A plastic cutting disc on a robotic mower must run true on its motor's shaft at 3,400 rpm, and this piece joins the two. Call the disc's upper face zero. The disc is 3 mm thick there, with a 14 mm centre hole and three 4.4 mm holes on a 28 mm circle. Around them a ring of 40 mm bore, part of the disc, rises to 5 mm. The shaft points down, is 8 mm thick, has a flat 3.5 mm from its axis, and carries an M5 thread in its end at -2 mm. A shoulder on it, 10 mm across, lies at 17.5 mm. From 14.5 mm upward, a fixed collar of 22.2 mm bore surrounds everything. Torque reaches 0.3 N m when braking, and stones strike the blades. The disc must come off from below for service. Grass sap and water are constant. The yearly number is 15,000.

The disc's screws are undone whenever it is serviced, so the threads must be in metal. Aluminium is light, turns quickly and resists sap once anodised.

Pilot, flange and bore are turned in one set-up, which keeps the disc concentric with the shaft. The pilot is 13.9 mm across and 2.5 mm deep, less than the disc's thickness, so it never stands proud. The 38 mm flange is 7 mm thick and gives three M4 threads their full depth.

Above it a 17 mm neck runs up to the shaft's shoulder, leaving 2.6 mm to the fixed collar. The bore is 20 mm long, and a screw in the shaft's end clamps the hub against that shoulder. An M4 set screw in the neck bears on the flat as well, so the hub can't spin on the shaft if the clamp loosens.

The part in build123d (millimetres):

```python
"""Blade hub."""

import math
from build123d import *

SHAFT_D = 8
HUB_D = 38
HUB_FLANGE = 7
HUB_NECK = 17
HUB_HEIGHT = 17.5
HUB_PILOT = 2.5
HUB_PILOT_D = 13.9
HUB_CIRCLE = 28
HUB_SET_Z = 10.5


def lean(degrees):
    return math.tan(math.radians(degrees))


def circle(count, diameter, start=0.0):
    """Places on a bolt circle."""
    turns = [math.radians(start + 360 * k / count) for k in range(count)]
    return [(diameter / 2 * math.cos(t), diameter / 2 * math.sin(t)) for t in turns]


def section(points):
    """A closed (radius, z) outline, to be revolved about z."""
    return Face(Wire.make_polygon([(r, 0, z) for r, z in points]))


def post(x, y, start, end, d, draft=0.0, plane=Plane.XY):
    """A round of diameter d at start that widens by draft toward end."""
    at = Plane(plane.from_local_coords((x, y, start)), plane.x_dir, plane.z_dir * math.copysign(1, end - start))
    length = abs(end - start)
    return Solid.make_cone(d / 2, d / 2 + length * lean(draft), length, at) if draft else Solid.make_cylinder(d / 2, length, at)


def sideways(x, y, z, length, d, draft=0.0):
    """A round that starts at the point and runs along y."""
    return post(0, 0, 0, length, d, draft, Plane((x, y, z), (1, 0, 0), (0, 1, 0)))


r, neck, pilot, bore = HUB_D / 2, HUB_NECK / 2, HUB_PILOT_D / 2, SHAFT_D / 2
with BuildPart() as hub:
    revolve(section([(bore, 0.3 - HUB_PILOT), (bore + 0.3, -HUB_PILOT), (pilot - 0.4, -HUB_PILOT), (pilot, 0.4 - HUB_PILOT), (pilot, 0), (r, 0), (r, HUB_FLANGE - 0.5), (r - 0.5, HUB_FLANGE), (neck, HUB_FLANGE), (neck, HUB_HEIGHT - 0.5), (neck - 0.5, HUB_HEIGHT),
                     (bore + 0.3, HUB_HEIGHT), (bore, HUB_HEIGHT - 0.3)]))
    add([*(post(x, y, 0, HUB_FLANGE, 4) for x, y in circle(3, HUB_CIRCLE, 30)), sideways(0, 0, HUB_SET_Z, 10, 4)], mode=Mode.SUBTRACT)  # M4

result = hub.part
```
